Please design the ring that lets a hydraulic cylinder's gland be screwed on and off. The barrel is steel tube, 65 mm outside and 55 bore; your ring is welded to its open end. Take that end as z = 0, up being outward.

The gland has an M64 x 2 thread from z = 4 to 25, and its flange, 80 in diameter, seats at z = 30. A bleed valve needs the barrel clear below z = -23. The nearest moving mast part passes 43 mm from the axis.

Relief pressure is 220 bar. At the end of the stroke the plunger stops against the gland, so the whole bore's force, 52 kN, pulls on your ring. The ring must locate itself for welding, and the thread must survive repeated seal changes. Four cylinders per truck make 1,200 a year.

The thread cannot go into the barrel itself, whose wall is only 5 mm. A separate ring in weldable S355, turned from thick tube, supplies the metal.

It is 80 outside, matching the gland's flange and 3 clear of the moving part. Its lower 14 mm is bored 65.3 and slips over the barrel. Above that it narrows to the M64 x 2 thread, and the small step lands on the barrel's end, so the ring sets its own height before welding. The weld then sits below z = -14, above the bleed valve.

The threaded length is 30, which brings the top face up to the gland's flange.

At the thread the wall is 8 mm: 52,000 / (π/4 x (80² - 64²)) = 29 MPa. A 5 mm weld throat round the barrel gives 52,000 / (π x 65 x 5) = 51 MPa. The outer edges carry 1 mm chamfers.

The part in FreeCAD (millimetres):

```python
"""Ram collar."""

import FreeCAD as App
import Part
from FreeCAD import Vector

BARREL_D = 65
COLLAR_D = 80
GLAND_THREAD = 64
COLLAR_H = 30


def turned(*corners):
    """A half section (radius, z), revolved about z."""
    points = [Vector(u, 0, v) for u, v in corners]
    half = Part.Face(Part.makePolygon(points + points[:1]))
    return half.revolve(Vector(0, 0, 0), Vector(0, 0, 1), 360)


COLLAR_LAP = 14

r, lap, thread = COLLAR_D / 2, BARREL_D / 2 + 0.15, GLAND_THREAD / 2
collar = turned((lap, -COLLAR_LAP), (r - 1, -COLLAR_LAP), (r, 1 - COLLAR_LAP), (r, COLLAR_H - 1), (r - 1, COLLAR_H), (thread, COLLAR_H), (thread, 0), (lap, 0))

result = collar
Part.show(result)
```
